Bars across the mouth of a thruster's tunnel turn weed and stones away from a survey boat's propeller. Each stands upright in the flow, 13 mm from the next, and the gaps must stay near 11 mm. Heights are from the thruster bracket's underside, y forward from the thruster. The cage's 2 mm sole has its underside at -96 and its front edge at y = 22, with slots 2.1 mm wide and 8 mm deep. From y = 42 the cage's mouth climbs forward at 35°. Near the top a 2 mm cross piece lies at 7 to 9, its front edge at y = 180, with slots 4 mm deep. The tunnel's roof is at 20; a ramp under it ends at y = 203 and hangs down to 12. A clogged mouth puts 14 N on a bar. Salt water. Twelve a boat make 2,400 a year.

At 2,400 a year the bar should need no forming after cutting, so it is a flat laser-cut profile of 2 mm 316 with its edges tumbled, and no bends.

Set edge-on, it takes only 2 mm of each 13 mm pitch and leaves 11 mm open, yet is 10 mm deep against the flow. Over the 190 mm or so from sole to cross piece, 14 N spread out gives 14 x 190 / 8 = 333 N mm, about 10 MPa. A stone that hits it sideways meets a far weaker section and can bend it.

The foot runs level and slides into the sole's slot from ahead. A 2.1 mm notch in the rear edge meets the cross piece's slot like a halved joint, so the bar locates itself for welding; 7.5 mm of depth remain there. The tip ends 5 mm under the roof, behind the ramp and 3 mm above its lower face, so weed slides past it. The front corner at the foot has a 30 mm radius.

The model, in build123d:

```python
"""Guard bar. It stands edge-on to the flow, from behind the weed ramp down into a slot of the sole. Flat: x is forward, y is up."""

import math
from build123d import *

TUNNEL_Z = 126
DUCT_R = (38, 43)
PAD_Y = 47
RAIL = (15, 16)
BRACKET_T = 4
BRACKET_Z = TUNNEL_Z - RAIL[1] - BRACKET_T
GUARD_T = 2
GUARD_GAP = (2, 4)
GUARD_SOLE = (-60, 22)
BAR_DEPTH = 10
GUARD_ANGLE = 35
GUARD_TOE = 42
GUARD_TIP = 5
GUARD_TIE, GUARD_COMB = (164, 180, 13), (8, 4)  # the tie's edges, and its depth under the roof; how deep the bars stand in sole and tie


def tan(angle):
    return math.tan(math.radians(angle))


def sin(angle):
    return math.sin(math.radians(angle))


def outline(corners, inset=0.0, plane=Plane.XY):
    """A face through anticlockwise corners (u, v, radius), set in by inset, or by one inset for each side."""
    points = [Vector(c[0], c[1]) for c in corners]
    insets = inset if isinstance(inset, list) else [inset] * len(points)
    ways = [(b - a).normalized() for a, b in zip(points, points[1:] + points[:1])]
    bends = []
    for k, corner in enumerate(corners):
        a, b = ways[k - 1], ways[k]
        turn = math.atan2(a.cross(b).Z, a.dot(b))
        point = points[k] + (b * insets[k - 1] - a * insets[k]) / math.sin(turn)
        radius = corner[2] - math.copysign(1, turn) * min(insets[k - 1], insets[k], key=abs) if len(corner) > 2 and corner[2] else 0
        reach = radius * math.tan(abs(turn) / 2)
        bends.append((point - a * reach, a, point + b * reach, radius))
    edges = []
    for (start, way, end, radius), following in zip(bends, bends[1:] + bends[:1]):
        if radius:
            edges.append(Edge.make_tangent_arc(start, way, end))
        edges.append(Edge.make_line(end, following[0]))
    return plane * Face(Wire(edges))


SOLE_Z, TIE_Z = -PAD_Y - DUCT_R[1] - GUARD_GAP[1] - GUARD_T, TUNNEL_Z - GUARD_TIE[2] - BRACKET_Z  # their undersides
COMB_W = GUARD_T + 0.1


def on_ramp(z, behind=0):
    """x and y, on the flat bar, of a point at height z and so far behind the bars' leading edge."""
    return GUARD_TOE + (z - SOLE_Z) / tan(GUARD_ANGLE) - behind / sin(GUARD_ANGLE), z


tip, root = TUNNEL_Z - GUARD_TIP - BRACKET_Z, GUARD_SOLE[1] - GUARD_COMB[0]
with BuildPart() as bar:
    with BuildSketch():
        add(outline([(root, SOLE_Z), (*on_ramp(SOLE_Z), 30), (*on_ramp(tip), 0.5), on_ramp(tip, BAR_DEPTH), (*on_ramp(SOLE_Z + BAR_DEPTH, BAR_DEPTH), 20), (root, SOLE_Z + BAR_DEPTH, 5)]))
        with Locations((GUARD_TIE[1] - GUARD_COMB[1], TIE_Z)):
            Rectangle(2 * BAR_DEPTH, COMB_W, align=(Align.MAX, Align.MIN), mode=Mode.SUBTRACT)
    extrude(amount=GUARD_T)

result = bar.part
```
